To see the edge of a solar array in time, a cleaning robot holds a laser distance sensor out in front of its brush hood. Take the hood's front wall as zero. The hood's level top reaches 27 mm back from there, with two M4 nuts 17 mm back and 44 mm apart. A spray bar below extends to 24.5 mm ahead, and the beam must pass in front of it. The sensor weighs 25 g, is 28 mm wide and 20 mm deep, and hangs from two M3 screws 18 mm apart across the robot. A steel bumper strip, 12 × 56 mm, goes ahead of the sensor, on three M3 screws 22 mm apart. It faces sun, spray and knocks. Make 200 a year.

The hood's top is level and the sensor hangs level, so a flat plate is enough, with no fold. It is laser cut from 3 mm 5052 and powder coated.

The sensor's holes lie 46 mm ahead of the hood. Its body then begins 36 mm ahead, and both body and beam are clear of the spray bar. The bumper's holes are at 66 mm, which leaves 4 mm between strip and sensor. A knock at the plate's height meets plate and strip first; lower down the sensor stays exposed. The plate ends flush with the strip, at 72 mm.

At the back it reaches 25 mm onto the hood, 2 mm short of where the level part ends. It is 76 mm wide, which covers the screws 44 mm apart with 16 mm beside each. The front corners have 12 mm radii, since people walk past them; the rear ones have 6 mm.

The model, in CadQuery:

```python
"""Sensor plate.

x = 0 is the middle of the hood, whose front wall stands at x = -102; ahead is -x, and z = 0 lies on the hood's level top.
"""

import cadquery as cq

CLEAR = {3: 3.4, 4: 4.5, 5: 5.5, 6: 6.6, 8: 9, 10: 10.5, 12: 13}
SENSOR_T = 3
SENSOR_SCREWS = 18
VISOR_FRONT, VISOR_REAR, VISOR_W, VISOR_SENSOR_U, VISOR_SCREW_U, VISOR_SCREWS = -174, -77, 76, -148, -85, 44  # front sensor's plate
VISOR_R, BUMPER_PITCH = 12, 22  # three screws stand along its front edge
BUMPER = (12, 56, 3)  # they hold a strip under it, which takes the knocks ahead of the sensor
BUMPER_U, BUMPER_YS = VISOR_FRONT + BUMPER[0] / 2, (-BUMPER_PITCH, 0, BUMPER_PITCH)


def pair(pitch):
    return -pitch / 2, pitch / 2


plate = (
    cq.Workplane("XY")
    .box(VISOR_REAR - VISOR_FRONT, VISOR_W, SENSOR_T, centered=(True, True, False))
    .translate(((VISOR_FRONT + VISOR_REAR) / 2, 0, 0))
    .edges("|Z and <X")
    .fillet(VISOR_R)
    .edges("|Z and >X")
    .fillet(VISOR_R / 2)
    .faces(">Z")
    .workplane(origin=(0, 0, SENSOR_T))
    .pushPoints([(BUMPER_U, y) for y in BUMPER_YS])
    .hole(CLEAR[3])
    .pushPoints([(VISOR_SENSOR_U, y) for y in pair(SENSOR_SCREWS)])
    .hole(CLEAR[3])
    .pushPoints([(VISOR_SCREW_U, y) for y in pair(VISOR_SCREWS)])
    .hole(CLEAR[4])
)

result = plate
```
